The back of an office chair is closed from behind by a separate upholstered panel. This job is the panel's board, 2,000 a year. Datum: middle of the back's foot, x sideways, y up.

- It must match the main back board, which is 12 mm plywood and may be drilled to suit. Right half, as corners (x, y) with radius: (50, 0) R400, (222, 35) R44, (182, 219) R400, (209, 429) R1200, (219, 593) R52, (80, 598) R1500; the left half mirrors it.
- Cloth hems and a welt lip keep the two boards 3 mm apart.
- A height mechanism stands 21 mm proud of the main board, 116 mm wide, from y = 38 to 250. Its 70 mm bar leaves at the foot; with the back at its lowest, the bar's upper end stands at y = 253.
- Foam is glued to the rear face. The cloth is stapled to the front face in a hem 20 mm wide.
- No fixing may show, and the panel must come off for service.
- It carries only the pull of the cloth.

With only the cloth's pull to carry, 4 mm plywood is enough, and it still takes a short staple. It is flat, so a router cuts outline, notch and holes from sheet without a form.

The mechanism is far deeper than the 3 mm gap, so the board is notched round it: 136 mm wide and open at the foot, up to y = 260. That leaves 10 mm at each side and above, but 7 mm above the bar's end with the back at its lowest, and the bar passes out through the same opening.

Hidden push-in clips hold the panel, and let it be pulled off again. There are eleven: one at the top centre and five down each side, two of them near the foot, where the notch leaves the board as two separate legs. Their 8 mm holes stay about 30 mm or more inside the edge, clear of the 20 mm hem. Each hole has a recess on the foam side, 23 mm across and 1.6 mm deep, which sinks the clip's head flush under the foam and leaves 2.4 mm of wood to hold it.

The part in FreeCAD (millimetres):

```python
"""Rear board. The outer panel, notched for the ratchet. It is upholstered apart and clips onto the back board"""

import math

import FreeCAD as App
import Part
from FreeCAD import Vector

BACK_NUT_HOLE = 8
NUT_RECESS_D = 23
NUT_FLANGE_T = 1.6
BACK_OUTLINE = ((50, 0, 400), (222, 35, 44), (182, 219, 400), (209, 429, 1200), (219, 593, 52), (80, 598, 1500))
REAR_BOARD = 4
NOTCH_W = 136
CLIP_HOLES = [(0, 560), *[(side * x, y) for x, y in ((100, 50), (178, 75), (152, 230), (168, 400), (172, 552)) for side in (1, -1)]]
GUIDE_L = 212
GUIDE_Z = 144


def rounded(corners):
    """A polygon of corners (x, y, radius)."""
    points = [Vector(x, y, 0) for x, y, _ in corners]
    arcs = []
    for i, (x, y, radius) in enumerate(corners):
        corner = points[i]
        back = (points[i - 1] - corner).normalize()
        ahead = (points[(i + 1) % len(points)] - corner).normalize()
        inward = (back + ahead).normalize()
        half_angle = back.getAngle(ahead) / 2
        setback = radius / math.tan(half_angle)
        middle = corner + inward * (radius / math.sin(half_angle) - radius)
        arcs.append((corner + back * setback, middle, corner + ahead * setback))
    edges = []
    for i, (start, middle, end) in enumerate(arcs):
        edges.append(Part.LineSegment(arcs[i - 1][2], start).toShape())
        edges.append(Part.Arc(start, middle, end).toShape())
    return Part.Face(Part.Wire(edges))


def both_sides(half):
    return [*half, *[(-c[0], *c[1:]) for c in reversed(half)]]


def nut_board(outline, thickness, holes, hole_d):
    """Plywood with holes and recesses that let its clips in under the foam"""
    board = rounded(both_sides(outline)).extrude(Vector(0, 0, thickness))
    cutters = []
    for x, y in holes:
        cutters.append(Part.makeCylinder(hole_d / 2, thickness + 2, Vector(x, y, -1)))
        cutters.append(Part.makeCylinder(NUT_RECESS_D / 2, NUT_FLANGE_T + 1, Vector(x, y, thickness - NUT_FLANGE_T)))
    return board.cut(cutters)


notch_x = NOTCH_W / 2
notch_y = (2 * GUIDE_Z + GUIDE_L + 20) / 2
notch = rounded(both_sides(((notch_x, -notch_y, 10), (notch_x, notch_y, 10)))).extrude(Vector(0, 0, REAR_BOARD))

result = nut_board(BACK_OUTLINE, REAR_BOARD, CLIP_HOLES, BACK_NUT_HOLE).cut(notch).removeSplitter()
Part.show(result)
```
